Inside the cap of a robot joint, above the circuit board, we need a carrier for several small things. Heights are from the board's top, radii from the joint's axis.

- Six M3 standoffs support it: radius 50 mm, at 30° and every 60° on, tops at 19 mm.
- The cap's six M3 screws come down at the same angles, radius 60 mm. The cap bears at 21 mm. They need threads that survive repeated opening.
- A brake solenoid, 16 mm across and 36 g, hangs below at radius 42.2 mm, 180°, from one M3 screw in its top. It pushes down with 6 N.
- Two wire pairs rise through the centre and must not chafe. Their largest plug is 5.2 × 10.2 mm.

Plugs up to 18 mm tall stand on the board and must stay reachable. Make 8,000 a year.

The supports lie on spokes, and the plugs need the spaces between, so the plate is a spider: a small centre ring with six 9 mm arms, and a seventh for the solenoid. Each of the six runs on past its standoff to the cap's screw, so the cap's load goes almost straight into the standoff. Two low plugs don't get a clear space: the encoder's, 5.5 mm tall at radius 57 mm, lies under the arm at 90°, and a data plug, 7.3 mm tall, reaches 2 mm under the arm at 30°. Both have at least 11 mm free above them, and are reached from the side with tweezers.

It is 2 mm thick 5052-H32 sheet, which fills the height between standoff and cap. Thin sheet can't hold lasting M3 threads, so 4.2 mm holes take clinch nuts. Their centres need 4.8 mm to the nearest edge, the usual minimum for M3, or the edge bulges as they are pressed in and grips them less. A plain 9 mm arm would give 4.5 mm, 0.3 mm too little, so each of the six ends in a round pad of 9.8 mm, which gives 4.9 mm. The other screws have 3.4 mm holes.

The solenoid's arm is free for about 25 mm. Under 6 N the arm itself bends 6 × 25³/(3 × 70,000 × 6) = 0.07 mm, which doesn't disturb the brake.

The centre hole is 16 mm for a rubber grommet with a 13 mm bore; the plug measures 11.4 mm across its corners. The part is flat, with R1.5 in its inner corners, and is pierced and blanked in a two-station die.

The model, in build123d:

```python
"""Large wire plate. Its underside is at z = 0, 19 mm above the board's top."""

from math import radians, tan
from types import SimpleNamespace
from build123d import *

WRIST_LENGTH = 119.85  # wrist 1 to wrist 3
WALL = 4
SLIDE_T, BAND_T = 1, 1.5
FLANK = 30
PILOT = 2
DECK_T = 6
HUB_H = 4
STAR_T = 2
SHIM_T = 0.8
LINING_T = 1.2
WAVE_H = 3
LOCK_H = 6
CODE_T = 2
LOCK_PITCH = 1
LOCK_PLAY = 0.5
ROD_OFFSET = 2.2
POST = 25
BOARD_T = 1.6
PLATE_T = 2
PLATE_ARM = 9
NUT_PAD = 9.8  # end of an arm: a clinch nut's centre needs 4.8 to the edge
GROMMET_D, CLINCH_D = 16, 4.2
TRANSISTOR, WRIST_TRANSISTOR = (6, 5, 0.75), (3.3, 3.3, 1)
PAD_GAP = 1.15
BUS_PLUG = (5.2, 10.2, 18)
WRIST_PLUG = (5.3, 9.7, 17.6)
MOTOR_PLUG, WRIST_MOTOR_PLUG = (8.2, 21, 18), (5.6, 12, 14)  # MR60 and MR30
SCREW = {d: SimpleNamespace(pitch=p, hole=h, head=k, key=s) for d, p, h, k, s in (
    (2, 0.4, 2.4, 3.8, 1.5), (3, 0.5, 3.4, 5.5, 2.5), (4, 0.7, 4.5, 7, 3), (5, 0.8, 5.5, 8.5, 4), (6, 1, 6.6, 10, 5), (8, 1.25, 8.5, 13, 6))}
SIZES = dict(
    name=("Large", "Medium", "Small"),
    r=(75, 59, 45),  # housing
    out=(81, 62, 53),  # output end to the port's axis
    side=(80, 62, None),  # joint's axis to the port's shoulder; the wrist's length sets the small one
    crotch=(5, 3, 4),  # blend between barrel and port
    band=(14, 12, 9),
    rim=(53, 38, 32),  # port's axis to the middle of the sloping rim
    slope=(18, 22, 20),
    crown=(89, 72, 72),  # port's axis to the top of the cap
    crown_slope=(1, 4, 2),
    cap_screws=(6, 4, 3),
    cap_screw_r=(60, 46, 33.5),
    lip_r=(60, 46, 35),  # coupling
    neck_r=(56, 42.5, 32.5),
    port_r=(51, 38.5, 29),
    lip=(2.5, 2, 1.5),  # half the width of both lips
    mesh=(0.9, 0.7, 0.5),  # a third of a pocket's depth
    teeth=(16, 16, 12),
    lip_pin=((2.5, 14), (2, 12), (1.5, 10)),  # spring pin in the wide tooth
    neck_fillet=(1, 1, 0.75),
    throat_r=(45, 34, 29),  # bore under a casting's neck; it opens to the port's bore at the lip
    port_wall=(8, 6, 4),  # carries the neck
    brow=(7, 5, 0),  # added to that wall beyond the bulkhead, where the barrel doesn't back it
    clamp_screw=((6, 20), (5, 16), (3, 12)),
    clamp_screw_r=(66.5, 51.5, 39),
    rib=((72, 56), (60, 47), (8, 25)),  # between gear barrel and port: width and height
    rib_fillet=(3, 2, 0),  # at its top edges and its root
    gear=(32, 25, 20),  # catalogue size
    gear_r=(71, 55, 41),
    pitch_r=(40.6, 31.8, 25.4),
    race_r=(54, 42, 31.5),
    roller=(6, 5, 3.5),
    gear_screw=((5, 45), (4, 35), (3, 30)),
    gear_screw_r=(66, 51, 37.5),
    flange_screw=((6, 16), (5, 12), (4, 10)),
    flange_screw_r=(42, 31, 23.5),
    gear_at=(6, 4, 3),  # face of the output ring
    ring_at=(12, 10, 9),  # face of the outer ring
    wave_at=(20, 16, 14),
    wave_w=(13, 10, 9.5),
    brim_at=(42, 32, 29),  # flexspline's brim
    brim_t=(3, 2.5, 2),
    brim_r=(56, 44, 32),  # inner edge of its clamped rim
    cord=(1.5, 1.5, 1),  # O-rings on both faces of that rim, inside the screws
    shield_t=(3, 3, 3),  # seal plate
    bulkhead_t=(11, 9, 7),
    reader_inset=(0, 0, 0.3),  # hole for the encoder's plug, inside the gear's bolt circle: it clears the gear bore
    stator_r=(57.5, 42.5, 30),
    rotor_r=(35, 26, 18),
    stack=(26, 19, 14),
    end_turns=(9, 4.5, 5),
    deck=(109, 75, 70),  # top of the rear wall
    bearing=("6807", "6805", "6804"),
    journal_r=(17.5, 12.5, 10),
    nose=(4.2, 3.2, 3),  # shaft beyond its locating bearing
    land_r=(22.5, 16, 14),  # under the shaft seal
    seal_r=(27.5, 21, 17.5),
    bore_r=(12.5, 8.5, 7),  # hollow shaft
    brake_r=(16, 11, 9),  # under the brake stack
    guide_r=(11, 7.5, 6.5),
    pin_r=(40, 31, 25.5),  # brake pin from the axis
    pin_angle=(180, 180, 120),
    star_arm=(9, 8, 7),  # at the root
    spring_t=(0.7, 0.5, 0.25),  # brake's wave spring
    spring_free=(7, 5.5, 6),  # 0.1 of wear on each friction ring costs 8% of the force at most
    # The stars are set to slip at 4.7, 2.2 and 0.5 N m. Worn, and at a friction of 0.3, they hold 1.5 times what arm and payload ask;
    # new, and with the gear's losses added, they slip under its momentary peak.
    spring_force=(360, 230, 60),  # N
    post_r=(50, 37, 29),
    post_turn=(0, 0, 14),  # from a standoff to its cap screw
    upper_post=(19, 16, 12),
    board_r=(64, 49, 36),
    board_flat=(0, 0, 2.5),  # lets the port's plugs pass the board
    plug_angle=(300, 270, 240),  # motor connector
    motor_plug=(MOTOR_PLUG, MOTOR_PLUG, WRIST_MOTOR_PLUG),  # at a crawl one pin carries the crest of the rated current: 25, 20 and 6 A
    motor_plug_r=(48, 36, 27.7),
    motor_pin=(2.9, 2.9, 1.9),  # its holes in the board
    motor_pitch=(6, 6, 3.5),
    lead_slot=((26, 10), (26, 10), (16, 8)),  # passes that plug through the rear wall
    lead_r=(50, 35, 24),
    thermistor_turn=(14, 23, 38),  # from the socket of the winding's thermistor to the motor connector
    bridge_r=(40.5, 28.5, 23.5),  # row of six transistors under the board
    bridge_pitch=(7, 6.2, 4.6),
    transistor=(TRANSISTOR, TRANSISTOR, WRIST_TRANSISTOR),  # at rated torque the bridges lose 7, 5 and 1.7 W
    pad_w=(7, 7, 3.5),
    block_l=(42, 42, 28),  # heat block; transistors, pad and block pass the heat on at 3, 3 and 9 K/W
    block_step=(19.5, 19.5, 16.5),  # seat of its screws
    block_screw=((3, 25), (3, 25), (2, 20)),
    block_pitch=(34, 34, 20),
    block_hole=(DECK_T, DECK_T, 5),  # depth of their holes in the rear wall
    notch_w=(20, 20, 12),  # way of the leads
    notch_h=(POST, POST, 12),  # up the whole block, or an arch in its foot
    shaft_plug_r=(28, 21, 17.5),  # sockets of the wires from the shaft
    data_angle=(13, 17, 20),  # between those two sockets
    bus_plugs=((BUS_PLUG, BUS_PLUG), (WRIST_PLUG, BUS_PLUG), (WRIST_PLUG, WRIST_PLUG)),  # toward the shaft, toward the port
    lead_d=(2.9, 2.4, 1.4),  # motor leads in thin ETFE
    lead_awg=(12, 14, 20),  # 3.3, 2.1 and 0.6 mm2: 10 A a mm2 at most
    motor_torque=(6, 2, 0.6),  # lasting, N m; the large joint reaches its peak with 4.7, and its board allows no more
    motor_constant=(0.16, 0.1, 0.1),  # N m for each ampere of a phase's crest
    motor_ohms=(0.12, 0.15, 0.9),  # between two leads (elbow: 12 turns of 1.2 mm wire a tooth); peak torque at top speed then takes 43 V at most
    motor_amps=(30, 22, 8),  # crest at the joint's peak torque
    gear_torque=((281, 433, 841), (140, 204, 369), (64, 107, 191)),  # the reducer's limits for mean, repeated peak and momentary torque, N m
    rated=(280, 140, 42),  # at the output, N m; the gear passes 70%
    peak=(330, 150, 56),
    speed=(120, 180, 180),  # degrees a second
)


class Size(SimpleNamespace):
    """One column of SIZES, and the sizes that follow from it."""

    def work_out(self):
        self.side = self.side or round(WRIST_LENGTH - self.out - SLIDE_T - self.band, 2)
        self.half = self.band / 2
        self.seam = SLIDE_T + self.half  # output end to the middle of its coupling
        self.root = self.lip + (self.lip_r - self.neck_r) * tan(radians(FLANK))
        self.clamp_r, self.lip_pin_r = self.r - BAND_T, (self.port_r + self.neck_r) / 2
        self.bearing_r = self.journal_r + 6
        self.wave_r, self.yoke_r = self.journal_r + 1.5, self.land_r - 1
        self.shim_r, self.slot_r = self.brake_r + 5.5, (self.brake_r + self.bore_r) / 2
        self.front_at = self.gear_at + PILOT
        self.nose_at, self.gland_r = self.front_at - self.nose, self.brim_r + 1
        self.guide_seat_r, self.hub_r = self.guide_r - 0.1, self.guide_r + 2.5
        self.tips, self.hub_top = -1.2 * self.mesh, self.seam + self.nose_at - 0.5  # from the middle of the coupling
        self.guide_seat = self.hub_top - self.tips
        self.race_at = (self.ring_at + self.brim_at) / 2 + 2
        self.shield_at = self.brim_at + self.brim_t
        self.bulkhead = self.shield_at + self.shield_t
        self.reader_hole_r = self.gear_screw_r - self.reader_inset
        self.rear_at = self.deck - DECK_T
        self.stack_at = self.rear_at - 2 - self.end_turns - self.stack
        self.brake_at = self.deck + HUB_H + 0.5
        self.star_at = self.brake_at + SHIM_T + LINING_T
        self.lock_at = self.star_at + STAR_T + LINING_T + SHIM_T + WAVE_H
        self.thread_at, self.code_at = self.lock_at - 2 * LOCK_PITCH, self.lock_at + LOCK_H + LOCK_PLAY
        self.code_r, self.shaft_end = self.brake_r - 1, self.code_at + CODE_T
        self.solenoid_r = self.pin_r + ROD_OFFSET
        self.board_at = self.deck + POST
        self.board_top = self.board_at + BOARD_T
        self.plate_at = self.board_top + self.upper_post
        self.plate_top = self.plate_at + PLATE_T
        self.screw_start = 180 / self.cap_screws
        self.post_start = self.screw_start - self.post_turn
        self.block_inner, self.block_h = self.pin_r + 1, POST - self.transistor[2] - PAD_GAP
        self.block_outer, self.arched = max(self.lead_r, self.block_inner) + 5, self.notch_h < self.block_h
        self.block_screw_r, self.notch_r = (self.block_inner + self.block_outer) / 2, self.lead_r - 1 + self.notch_w / 2
        self.rise_r = self.r - WALL - 2.5  # wires past the board's edge
        self.port_plug_r = self.rise_r - (16 if self.bus_plugs[1] is BUS_PLUG else 12)
        self.signal_plug_r = self.gear_screw_r - 9


LARGE = Size(**{key: values[0] for key, values in SIZES.items()})
LARGE.work_out()


def holes(d, z, r=0, count=1, start=0):
    """Circles on a bolt circle at height z."""
    with BuildSketch(Plane.XY.offset(z)) as pattern:
        with PolarLocations(r, count, start):
            Circle(d / 2)
    return pattern.sketch


def sharp_corners(sketch):
    edges = sketch.face().outer_wire().order_edges()
    return [sketch.vertices().sort_by_distance(b @ 0)[0] for a, b in zip([edges[-1], *edges], edges) if (a % 1).get_angle(b % 0) > 1]


def make_wire_plate(j):
    """Carries the solenoid, the cap's nuts and the grommet where the wires leave the shaft."""
    post, nut = Vector(j.post_r, 0), Vector(j.cap_screw_r, 0).rotate(Axis.Z, j.post_turn)
    with BuildPart() as plate:
        with BuildSketch() as outline:
            Circle(GROMMET_D / 2 + 3.5)
            with PolarLocations(j.solenoid_r / 2, 1, j.pin_angle):
                SlotCenterToCenter(j.solenoid_r, PLATE_ARM)
            with PolarLocations(j.post_r / 2, j.cap_screws, j.post_start):
                SlotCenterToCenter(j.post_r, PLATE_ARM)
            with PolarLocations(0, j.cap_screws, j.post_start):
                SlotCenterPoint((post + nut) / 2, nut, PLATE_ARM)
            with PolarLocations(j.cap_screw_r, j.cap_screws, j.screw_start):
                Circle(NUT_PAD / 2)
            fillet(sharp_corners(outline), 1.5)
            Circle(GROMMET_D / 2, mode=Mode.SUBTRACT)
        extrude(amount=PLATE_T)
        extrude(holes(CLINCH_D, 0, j.cap_screw_r, j.cap_screws, j.screw_start), PLATE_T, mode=Mode.SUBTRACT)
        extrude(holes(SCREW[3].hole, 0, j.post_r, j.cap_screws, j.post_start), PLATE_T, mode=Mode.SUBTRACT)
        extrude(holes(SCREW[3].hole, 0, j.solenoid_r, 1, j.pin_angle), PLATE_T, mode=Mode.SUBTRACT)
    return plate.part


result = make_wire_plate(LARGE)
```
